Design the barrel of a 5 ml disposable syringe for a stepper pipette. The pipette moves the piston in whole millimetres, and 50 mm of travel must equal 5 ml. The mean dose may be wrong by 0.5 % at most.

Heights are from the underside of the flange. The flange is 26 mm across and 4.5 mm thick. It slides sideways onto two ledges 22 mm apart, and a spring presses on it with about 27 N.

The piston has a sealing lip 11.44 mm across, which is at −62 when empty and rises 49.5 mm. Below it a spike, 3.6 mm thick at −63 and 1.3 mm at −100.5, reaches down into the nozzle and ends at −101.

The user needs to see roughly how much is left. Contents are water-based or ethanol, at 5 to 35 °C. A hard thumb can push the piston with 50 N. The dispensers take 10,000 a year.

Five millilitres over 50 mm needs 100 mm², so the bore is 11.28 mm in diameter. It has no draft: even 0.25° would widen it by 0.44 mm over the scale and change the dose by nearly 8 %. A polished core forms it in medical polypropylene, which water and ethanol do not attack.

Moulding may still vary the diameter by 0.05 mm either way, or 0.9 % of area. That misses the limit, so the core must be lapped to weighed samples and each lot released by weighing.

Under the ticks the wall is 1.4 mm. If the nozzle is blocked, 50 N on 100 mm² gives 0.5 MPa, and 0.5 × 5.64 / 1.41 is only 2 MPa there.

The flange is hollowed from below, so no thick ring shrinks beside the mouth. The mouth flares to lead the lip in. The nozzle is 40 mm long with a 1.4 mm opening, and ticks mark each millilitre.

CAD program (OpenSCAD, mm):

```openscad
// Barrel. Here z = 0 is the nozzle's tip; the underside of the flange, from which the brief counts, is at z = 104.

$fn = 96;

FOOT = 100;  // from the nozzle's tip to the lower end of the pipette's body, which is LEDGE_Z below the ledges
LEDGE_Z = 4;
SYRINGE_BORE_R = 5.64;
BARREL_R = 7.25;
NOZZLE_LENGTH = 40;
NOZZLE_R = [1.5, 3.25];
NOZZLE_WALL = 0.8;
FLANGE_R = 13;
FLANGE_THICK = 4.5;
SYRINGE_WALL = 1.3;
FLOOR_Z = 42;
FLOOR_CONE = 1.1;
TICKS = 6;
TICK_PITCH = 10;
TICK_X = -2.4;
TICK_LENGTH = 4.8;
TICK_WIDTH = 0.5;
TICK_DEPTH = 0.2;
FLANGE_Z = FOOT + LEDGE_Z;
THROAT_R = NOZZLE_R[1] - SYRINGE_WALL;

top = FLANGE_Z + FLANGE_THICK;
skirt = FLANGE_R - SYRINGE_WALL;

// Arc of radius r that rounds the corner p between its neighbours a and b
function fillet(a, p, b, r, steps = 16) =
    let (
        u = (a - p) / norm(a - p),
        v = (b - p) / norm(b - p),
        half = acos(u * v) / 2,
        centre = p + (u + v) / norm(u + v) * r / sin(half),
        from = p + u * r / tan(half) - centre,
        to = p + v * r / tan(half) - centre,
        sweep = 180 - 2 * half
    )
    [for (i = [0 : steps])
        centre + (from * sin(sweep * (1 - i / steps)) + to * sin(sweep * i / steps)) / sin(sweep)];

module section() {
    mouth = [NOZZLE_R[0] - NOZZLE_WALL, 0];
    tip = [NOZZLE_R[0], 0];
    root = [NOZZLE_R[1], NOZZLE_LENGTH];
    shoulder = [BARREL_R, NOZZLE_LENGTH];
    neck = [BARREL_R, 98];

    polygon(concat(
        [mouth],
        fillet(mouth, tip, root, 0.4),
        fillet(tip, root, shoulder, 0.8),
        fillet(root, shoulder, neck, 0.9),
        [
            neck,
            [9.3, FLANGE_Z],
            [9.4, top - SYRINGE_WALL],
            [skirt - 0.1, top - SYRINGE_WALL],
            [skirt, FLANGE_Z],
            [FLANGE_R, FLANGE_Z],
            [FLANGE_R, top - 0.6],
            [FLANGE_R - 1, top],
            [7.9, top],
            [7.8, FLANGE_Z + 0.3],
            [SYRINGE_BORE_R, 98.3],
            [SYRINGE_BORE_R, FLOOR_Z],
            [THROAT_R, FLOOR_Z - FLOOR_CONE]
        ]
    ));
}

// a tick at each millilitre, on a spine
module marks() {
    difference() {
        rotate([90, 0, 0])
            linear_extrude(height = FLANGE_R)
                translate([TICK_X, FLOOR_Z - TICK_WIDTH / 2]) {
                    square([TICK_WIDTH, (TICKS - 1) * TICK_PITCH]);
                    for (k = [0 : TICKS - 1])
                        translate([0, k * TICK_PITCH])
                            square([TICK_LENGTH, TICK_WIDTH]);
                }
        cylinder(r = BARREL_R - TICK_DEPTH, h = top);
    }
}

difference() {
    rotate_extrude()
        section();
    marks();
}
```
